This cover closes the underside of a small servo that passes through a 41 × 20.5 mm cut-out. Take the seam with the metal case above as z = 0 and the case's centre as x = y = 0. The case is 40.3 × 20 mm, with a recess 38.7 × 18.4 mm and 0.8 mm deep to locate the cover. Four 2 mm screws at x ±7.5, y ±17.7 need their 3.2 mm heads, 1 mm high, seated at z −3.3. The motor, 17 mm across at y −8.75, reaches z −3.1. A circuit board, 17.4 mm wide and cut away round the motor and 2.8 mm round the +y screws, has its underside at −0.2 from y −2 to 17.9; a foam pad 2.5 mm thick on the cover presses it up by its chips, and knocks must not drop it far. At the +y end a rubber grommet, neck 6.7 × 2.9 mm and 1.2 mm long, holds the lead at z −1.3. Nothing may pass z −7.4. Dust must stay out; 30,000 are needed yearly.

The cover has to locate on the case, hold four screw heads and trap a board and a grommet. I mould it in PA6-GF30, which is stiff in thin walls and insulates the board; 30,000 a year carries the mould.

It is a tray 4.8 mm deep with a 1.1 mm floor and 1.2 mm walls, the wall matching the grommet's neck. The floor's inside lies at z −3.7, so the motor clears it by 0.6 mm. Corner bosses take 2.2 mm screw holes with 3.4 mm counterbores. They rise 0.7 mm above the seam and locate in the case's recess with 0.1 mm a side.

Ledges stop 0.2 mm below the board, so it rests on the foam and meets plastic only in a knock. The grommet's notch, 6.4 × 2.6 mm, is open at the rim: the rubber drops in and is squeezed 0.15 mm a side. The outside tapers 2° toward the floor, which frees it from the mould and eases it into the cut-out.

The model, in FreeCAD:

```python
"""Bottom cover. Here z = 0 is its underside, so the seam with the case lies at z = 4.8; x and y are as in the brief."""

import math

import FreeCAD as App
import Part
from FreeCAD import Vector

CASE_W, CASE_L, CASE_R = 20.2, 40.5, 1.3
Z_SLEEVE = 4.8
DRAFT = 1
SCREW_X, SCREW_Y = 7.5, 17.7  # case screws
Z_SCREW = 1.5
SCREW_CLEAR_D = 2.2
SPIGOT_PLAY = 0.1
FLOOR_R = 0.45  # where the floor meets the walls
EDGE = 0.1  # gap over the bosses in the case's recess; their chamfer is twice this
SLEEVE_W = 20
SLEEVE_L = 40.3
SLEEVE_RIM = 0.8
REBATE_R = 1.3
BOTTOM_REBATE = 0.8
BASE_DRAFT, BASE_EDGE_R, RELIEF_SIDE, RELIEF_DEPTH = 2, 0.3, 5, 0.4
BASE_FLOOR, BASE_WALL, BASE_BOSS_R, COUNTERBORE_D = 1.1, 1.2, 2.6, 3.4
NOTCH_W, NOTCH_H = 6.4, 2.6  # cable exit: so low that the case, lead first, swings into the standard cut-out of 41 x 20.5
LEDGE_X = 7.7
LEDGE_L = 0.8
BOARD_T = 1
BOARD_FRONT = -2
BOARD_GAP = 0.2
Z_BOARD = Z_SLEEVE + BOTTOM_REBATE - BOARD_T
SCREW_SPOTS = [(sx * SCREW_X, sy * SCREW_Y) for sy in (-1, 1) for sx in (-1, 1)]
REBATE_W, REBATE_L = SLEEVE_W - 2 * SLEEVE_RIM, SLEEVE_L - 2 * SLEEVE_RIM


def rounded_plan(w, l, r, centre):
    """Outline of w by l about centre, with corners of radius r (0: sharp)."""
    x, y = w / 2, l / 2
    if r == 0:
        corners = [(-x, -y), (x, -y), (x, y), (-x, y), (-x, -y)]
        return Part.makePolygon([centre + Vector(px, py, 0) for px, py in corners])
    k = r * (1 - math.sqrt(0.5))
    p = [centre + Vector(px, py, 0) for px, py in (
        (x, r - y), (x, y - r), (x - k, y - k),
        (x - r, y), (r - x, y), (k - x, y - k),
        (-x, y - r), (-x, r - y), (k - x, k - y),
        (r - x, -y), (x - r, -y), (x - k, k - y),
    )]
    edges = []
    for i in range(0, 12, 3):
        edges.append(Part.LineSegment(p[i], p[i + 1]).toShape())
        edges.append(Part.Arc(p[i + 1], p[i + 2], p[(i + 3) % 12]).toShape())
    return Part.Wire(edges)


def block(w, l, r, top, depth, draft=0):
    """Block that goes down from its plan about top, and narrows by the draft."""
    inset = depth * math.tan(math.radians(draft))
    low = rounded_plan(w - 2 * inset, l - 2 * inset, r - inset if r else 0, top - Vector(0, 0, depth))
    if draft == 0:
        return Part.Face(low).extrude(Vector(0, 0, depth))
    return Part.makeLoft([low, rounded_plan(w, l, r, top)], True, True)


def corner_blocks(r, z, depth, draft=0):
    """Four blocks that fill the case's corners, rounded by r about the screws."""
    reach = 3
    return Part.makeCompound([
        block(2 * r + reach, 2 * r + reach, r,
              Vector(sx * (SCREW_X + reach / 2), sy * (SCREW_Y + reach / 2), z), depth, draft)
        for sy in (-1, 1) for sx in (-1, 1)
    ])


def cable_notch():
    return block(NOTCH_W, 4 * BASE_WALL, 0, Vector(0, CASE_L / 2, Z_SLEEVE), NOTCH_H, DRAFT)


def edges_at(shape, z):
    return [e for e in shape.Edges if abs(e.BoundBox.ZMin - z) < 1e-3 and abs(e.BoundBox.ZMax - z) < 1e-3]


ledge_w = CASE_W / 2 - BASE_WALL / 2 - LEDGE_X
cover = block(CASE_W, CASE_L, CASE_R, Vector(0, 0, Z_SLEEVE), Z_SLEEVE, BASE_DRAFT)
cover = cover.makeFillet(BASE_EDGE_R, edges_at(cover, 0))

# the corners are relieved round the screws
reliefs = [
    block(2 * RELIEF_SIDE, 2 * RELIEF_SIDE, BASE_BOSS_R,
          Vector(sx * CASE_W / 2, sy * CASE_L / 2, RELIEF_DEPTH), RELIEF_DEPTH)
    for sy in (-1, 1) for sx in (-1, 1)
]
cover = cover.cut(reliefs).removeSplitter()

# tray with corner bosses
tray_depth = Z_SLEEVE - BASE_FLOOR
inside = block(CASE_W - 2 * BASE_WALL, CASE_L - 2 * BASE_WALL, CASE_R, Vector(0, 0, Z_SLEEVE), tray_depth, DRAFT)
tray = inside.cut(corner_blocks(BASE_BOSS_R, Z_SLEEVE, tray_depth, -DRAFT))
cover = cover.cut(tray).removeSplitter()
cover = cover.makeFillet(FLOOR_R, edges_at(cover, BASE_FLOOR))

# the bosses rise into the middle case as pilots
z_pilot = Z_SLEEVE + BOTTOM_REBATE - EDGE
spigot = block(REBATE_W - 2 * SPIGOT_PLAY, REBATE_L - 2 * SPIGOT_PLAY, REBATE_R,
               Vector(0, 0, z_pilot), BOTTOM_REBATE - EDGE)
pilots = spigot.common(corner_blocks(BASE_BOSS_R, z_pilot, BOTTOM_REBATE - EDGE))
cover = cover.fuse(pilots).removeSplitter()
cover = cover.makeChamfer(2 * EDGE, edges_at(cover, z_pilot))

# ledges that catch the board in a knock, and stops before it
z_ledge = Z_BOARD - BOARD_GAP
stop_w = REBATE_W / 2 - 2 * EDGE - LEDGE_X
supports = []
for side in (-1, 1):
    for y in (BOARD_FRONT + LEDGE_L / 2 - BOARD_GAP, SCREW_Y - BASE_BOSS_R - LEDGE_L / 2):
        supports.append(block(ledge_w, LEDGE_L + 2 * BOARD_GAP, 0,
                              Vector(side * (LEDGE_X + ledge_w / 2), y, z_ledge), z_ledge - BASE_FLOOR, -DRAFT))
    supports.append(block(stop_w, LEDGE_L, 0,
                          Vector(side * (LEDGE_X + stop_w / 2), BOARD_FRONT - BOARD_GAP - LEDGE_L / 2, z_pilot),
                          z_pilot - BASE_FLOOR, -DRAFT))
cover = cover.multiFuse(supports).removeSplitter()

# cable notch and screw holes
cuts = [cable_notch()]
for x, y in SCREW_SPOTS:
    cuts.append(Part.makeCylinder(COUNTERBORE_D / 2, Z_SCREW, Vector(x, y, 0)))
    cuts.append(Part.makeCylinder(SCREW_CLEAR_D / 2, Z_SLEEVE + BOTTOM_REBATE, Vector(x, y, 0)))
cover = cover.cut(cuts).removeSplitter()

result = cover
Part.show(result)
```
